- 200 a year, for the sloping front panel of a laboratory instrument. The part gives the keypad a clean face and hides the fixings in the panel.
- Datum: centre of the display, x to the right, y up the slope.
- Display: face 97 x 19 mm, flush with the painted steel panel, in a 98 x 20 mm opening.
- Five keys, 17 x 10 mm, at (-42, -29), (-19.5, -29), (3, -29), (70, -29), (70, 23.5). Two triangular keys, 15 mm wide and 12 mm high before their 1 mm corner radii, at (70, 4.5) pointing up and (70, -9.5) pointing down. All stand 1.7 mm above the panel and move 0.3 mm.
- The panel's key openings are 0.4 mm larger all round.
- Two 3 mm light pipes at (-46, 25.5) and (-8, 25.5), with 3.8 mm heads.
- Six flush fixings, 4.2 mm across, at x -61, 33, 89 and y -36.5, 31.5.
- Flat panel: y -60 to 50, x to 140.
- Wiped with solvent.

The keys work through the panel, so this part need not flex. It only has to cover, stay stuck and survive wiping. Self-adhesive polyester 0.5 mm thick does that, and at 200 a year a laser cuts the outline and all openings without a die.

The outline is 162 x 80 mm. That reaches about 4 mm past the outermost fixings on every side, so all six disappear under it. Its corners have 3 mm radii, since a sharp corner is where a film starts to peel.

The openings repeat those in the panel: 98 x 20 mm for the display, 17.8 x 10.8 mm for the keys, and triangles with the same 0.4 mm offset. If the film is laid true, no edge of it then overhangs a gap where a key could catch it. Any shift makes an edge overhang, and about 0.4 mm brings it to the key. So before the keys go in, the film is laid over two plugs, 17.5 x 10.5 mm with 2 mm corner radii, that stand in the panel's openings at (-42, -29) and (70, 23.5). They go in even where paint takes 0.1 mm off each side of an opening. All other keys lie between these two, so with at most 0.15 mm of play in the panel and 0.15 mm in the film, the film is nowhere more than 0.3 mm out at a key. The keys still stand 1.2 mm above the film. The lamp holes are 3.1 mm, so the heads of the light pipes cover their edges.

The model, in OpenSCAD:

```openscad
// Keypad film. The display's centre is at (167, 63.5), and the film's back is z = 0.

$fn = 96;

PAD_X = [100, 262];
PAD_S = [21, 101];
FILM = 0.5;
LCD = [167, 63.5];
LCD_WINDOW = [98, 20];
KEYS = [[125, 34.5], [147.5, 34.5], [170, 34.5], [237, 34.5], [237, 87]];
KEY_SIZE = [17, 10];
ARROWS = [[[237, 68], 0], [[237, 54], 180]];
ARROW_SIZE = [15, 11];
LAMPS = [[121, 89], [159, 89]];

module rounded(r) {
    offset(r = r) offset(delta = -r) children();
}

module rectangle(size, r) {
    rounded(r) square(size, center = true);
}

module arrow(grow = 0) {
    w = ARROW_SIZE[0] / 2 + 2 * grow;
    h = ARROW_SIZE[1] / 2;
    rounded(1 + grow)
        polygon([[-w, -h - grow], [w, -h - grow], [0, h + 2 * grow + 1]]);
}

module keypad_openings() {
    translate(LCD) rectangle(LCD_WINDOW, 1);
    for (p = KEYS)
        translate(p) rectangle(KEY_SIZE + 2 * [0.4, 0.4], 1.9);
    for (a = ARROWS)
        translate(a[0]) rotate(a[1]) arrow(0.4);
    for (p = LAMPS)
        translate(p) circle(d = 3.1);
}

linear_extrude(FILM)
    difference() {
        translate([PAD_X[0] + PAD_X[1], PAD_S[0] + PAD_S[1]] / 2)
            rectangle([PAD_X[1] - PAD_X[0], PAD_S[1] - PAD_S[0]], 3);
        keypad_openings();
    }
```
